- A micro servo's output shaft needs a thin extension downward. It steadies the shaft in a lower bush, carries a free-running gear, and turns a potentiometer.
- Datum: the shaft's lower face, z up.
- Shaft: brass, with a 1.26 hole, 2.15 deep.
- Gear: bore 1.30, from z 0 to −2.75, at some 1,700 rpm.
- Bush: bronze, bore 1.30, from z −2.75 to −3.65.
- Potentiometer: D-shaped socket, 1.26 round with its flat 0.39 from the axis, from z −4.05 to −5.75.
- Load: up to 40 N sideways in the bush, 3.2 below the shaft's face.
- Greased. 1,500 a year.

The load bends the stem where it leaves the shaft: 40 × 3.2 = 128 N mm. On a diameter of 1.28 mm that gives about 620 MPa. A gear also spins on it, so it needs strength and a hard surface. Hardened O1 gives both.

It is cut from drill rod, pointed at both ends on the lathe, hardened, then ground. One ground diameter of 1.28 mm serves everywhere: it is 0.02 mm tight in the shaft and 0.02 mm loose in the gear and the bush.

The length is 7.6 mm. It fills the shaft's hole and reaches 1.4 mm into the potentiometer's socket.

The flat lies 0.4 mm from the axis, so the socket grips it without play. It is 1.7 mm long and ends below the bush, which therefore runs on a full round. Chamfers of 0.2 mm lead both ends in.

The model, in FreeCAD:

```python
"""Output stem."""

import FreeCAD as App
import Part
from FreeCAD import Vector

STEM_D = 1.28
STEM_BORE = 1.3
STEM_LEAD = 0.2
STEM_Z = (11.2, 18.8)  # its ends, counted from the foot of the servo's case; only the difference matters here
STEM_FLAT, STEM_FLAT_L = 0.4, 1.7  # the flat that turns the potentiometer: from the axis, and its length


def make_output_stem():
    """Carries the gear, runs in the bush, and turns the potentiometer; 40 N in the bush bends it with 620 MPa. Here z 0 is the stem's lower end, 5.45 below the shaft's lower face."""
    stem = Part.makeCylinder(STEM_D / 2, STEM_Z[1] - STEM_Z[0])
    stem = stem.makeChamfer(STEM_LEAD, [e for e in stem.Edges if isinstance(e.Curve, Part.Circle)])
    flat = Part.makeBox(STEM_BORE, STEM_BORE, STEM_FLAT_L, Vector(STEM_FLAT, -STEM_BORE / 2, 0))
    return stem.cut(flat)


result = make_output_stem()
Part.show(result)
```
